A folding arm hangs in the column of a medical stand, between two uprights whose inner faces are 114 mm apart. I need the plate that ties the uprights and carries the arm's root block. A second one lower down only ties them, and the same piece should serve: 300 a year.

Datum: middle of the front face, y across, z up. Each upright has holes for M6 screws at z = ±35, 7.5 mm behind the front face.

The root block sits on the front face from z = -32 to 33. It has M6 threads at y = ±16, z = 24 and -8, and two 6 mm dowels at y = 0, z = 26 and -24, which keep the arm plumb. A sheet liner lies flat on the rear face, held by M4 screws at y = ±40, z = 0.

Weight and a pull on the arm together put 80 N m on the block, tipping its top forward.

The 80 N m passes from the block into the plate and out through its edges. Two M6 screws on each side, 70 mm apart, each carry 80 / (2 x 0.07) = 570 N across the joint, which is modest for M6. On the block, the upper two screws are pulled with about 600 N each as it heels on its lower edge.

The plate is milled from 6061-T6, 114 x 100 x 15 mm. At 15 mm thick the M6 threads in the edges lie central with 4.5 mm of metal on either side. They are 14 mm deep.

The root screws come from behind. Counterbores 11 mm across and 6.5 mm deep sink their heads, so the liner lies flat, and leave 8.5 mm to clamp on. The dowel holes are 6.02 mm and go right through, so the block slides on and is placed by the dowels, not the screws. The lower plate leaves these holes empty.

The part in build123d (millimetres):

```python
"""Cross plate."""

from build123d import *

UPRIGHT_Y = 57
CROSS_T = 15
CROSS_H = 100
CROSS_Z = (525, 922)
CROSS_PITCH = 70
LINER_SCREW_Y = 40
ROOT_AT = (-64, 930)
ROOT_SCREWS = [(y, z) for y in (-16, 16) for z in (-16, 16)]
ROOT_DOWELS, ROOT_DOWEL = ((0, 18), (0, -32)), (6, 20, 12)  # they hold the boom plumb in its slot: diameter, length, depth in the block
PITCH = {1.6: 0.35, 2.5: 0.45, 3: 0.5, 4: 0.7, 5: 0.8, 6: 1, 8: 1.25, 10: 1.5, 16: 2, 22: 1.5}
CLEAR = {1.6: 1.8, 2.5: 2.9, 3: 3.4, 4: 4.5, 5: 5.5, 6: 6.6, 8: 9}
PRESS = 0.02
NX = (-1, 0, 0)
DOWN = (0, 0, -1)
LOW = (Align.CENTER, Align.CENTER, Align.MIN)
CUT = Mode.SUBTRACT
LEFT, RIGHT = -1, 1


def on(point, way):
    return Plane(point, z_dir=way).location


def outline(*corners):
    """A closed outline through corners (u, v) or (u, v, radius)."""
    with BuildSketch() as sketch:
        Polygon(*[c[:2] for c in corners], align=None)
        for u, v, r in (c for c in corners if len(c) == 3):
            fillet(sketch.vertices().sort_by_distance((u, v, 0))[0], r)
    return sketch.sketch


def window(u0, u1, v0, v1, r=0):
    return outline(*[(u, v, r) if r else (u, v) for u, v in ((u0, v0), (u1, v0), (u1, v1), (u0, v1))])


def prism(sketch, start, end, plane=Plane.XY, mode=Mode.ADD):
    extrude(plane.offset(start) * sketch, amount=end - start, dir=plane.z_dir, mode=mode)


def drill(places, d, depth, way=DOWN):
    with Locations(*[on(p, way) for p in places]):
        Cylinder(d / 2, depth, align=LOW, mode=CUT)


def tap(places, m, depth, way=DOWN):
    """A blind thread, with its core hole two pitches deeper."""
    drill(places, m, depth, way)
    drill(places, round(m - PITCH[m] + 0.001, 1 if m > 3 else 2), depth + 2 * PITCH[m], way)


rise = ROOT_AT[1] - CROSS_Z[1]
with BuildPart() as plate:
    prism(window(-UPRIGHT_Y, UPRIGHT_Y, -CROSS_H / 2, CROSS_H / 2), 0, CROSS_T, Plane.YZ)
    drill([(CROSS_T, y, rise + z) for y, z in ROOT_SCREWS], CLEAR[6], CROSS_T, NX)
    drill([(CROSS_T, y, rise + z) for y, z in ROOT_SCREWS], 11, 6.5, NX)
    drill([(CROSS_T, y, rise + z) for y, z in ROOT_DOWELS], ROOT_DOWEL[0] + PRESS, CROSS_T, NX)
    drill([(CROSS_T, y, 0) for y in (-LINER_SCREW_Y, LINER_SCREW_Y)], 4, CROSS_T, NX)
    for side in (LEFT, RIGHT):
        tap([(CROSS_T / 2, side * UPRIGHT_Y, k * CROSS_PITCH / 2) for k in (-1, 1)], 6, 14, (0, -side, 0))

result = plate.part
```
